This is the beam of a lifting arm's upper link. It joins two round bosses, each 96 across and 116 long, whose level axes lie 1,400 apart.

From the inner boss's axis:
- Two tail plates with inner faces 50 apart lie against the beam's sides, and end 125 out.
- Four holders for a 32 mm conduit sit on top, at 230, 690, 1,015 and 1,300.

Loads, at worst: 1.6 kN down at the outer boss, a pull of 10.5 kN along the beam, and a twist of 1.1 kN m when the forearm stands sideways. The arm's weight has to be lifted too, so spare it.

One per machine, 60 a year.

The beam bends, pulls and twists at once, which calls for a closed section. The tail plates set its width at 50. I choose a box tube 50 × 60 × 6 in S355.

Just past the tail plates the bending is 1.6 kN × 1.275 m = 2.0 kN m, about 120 MPa. The pull adds 9 MPa, and the twist about 39 MPa of shear. Together they stay under 150 MPa, well below a yield of 355.

The tube is sawn to 1,322, which puts its ends 39 from each boss's axis. Both ends are then coped to the 96 mm bosses, so the weld follows a close joint. At top and bottom a blunt lip remains instead of a feather edge that would burn away.

Four M5 threads in the top wall take the conduit holders; 6 mm of steel holds the thread without inserts.

CAD program (OpenSCAD, mm):

```openscad
// Upper tube.

$fn = 96;

LINK = 1400;
UPPER_TUBE = [50, 60, 6];
TUBE_R = 8;
BOSS_D = 96;
BOSS_L = 116;
UPPER_START = 39;
CLIP_PLACES = [230, 690, 1015, 1300];
eps = 0.01;

module rounded_rectangle(w, h, r) {
    offset(r = r)
        square([w - 2 * r, h - 2 * r], center = true);
}

// Along x.
module box_tube(size, start, end) {
    w = size[0];
    h = size[1];
    wall = size[2];
    translate([start, 0, 0])
        rotate([90, 0, 90])
            linear_extrude(height = end - start)
                difference() {
                    rounded_rectangle(w, h, TUBE_R);
                    rounded_rectangle(w - 2 * wall, h - 2 * wall, TUBE_R - wall);
                }
}

module link_tube(size, start) {
    difference() {
        box_tube(size, start - LINK, -start);
        for (x = [0, -LINK])
            translate([x, 0, 0])
                rotate([90, 0, 0])
                    cylinder(d = BOSS_D, h = BOSS_L, center = true);
    }
}

difference() {
    link_tube(UPPER_TUBE, UPPER_START);
    for (x = CLIP_PLACES)
        translate([-x, 0, UPPER_TUBE[1] / 2 - UPPER_TUBE[2] - 1])
            cylinder(r = 2.5, h = UPPER_TUBE[2] + 1 + eps);
}
```
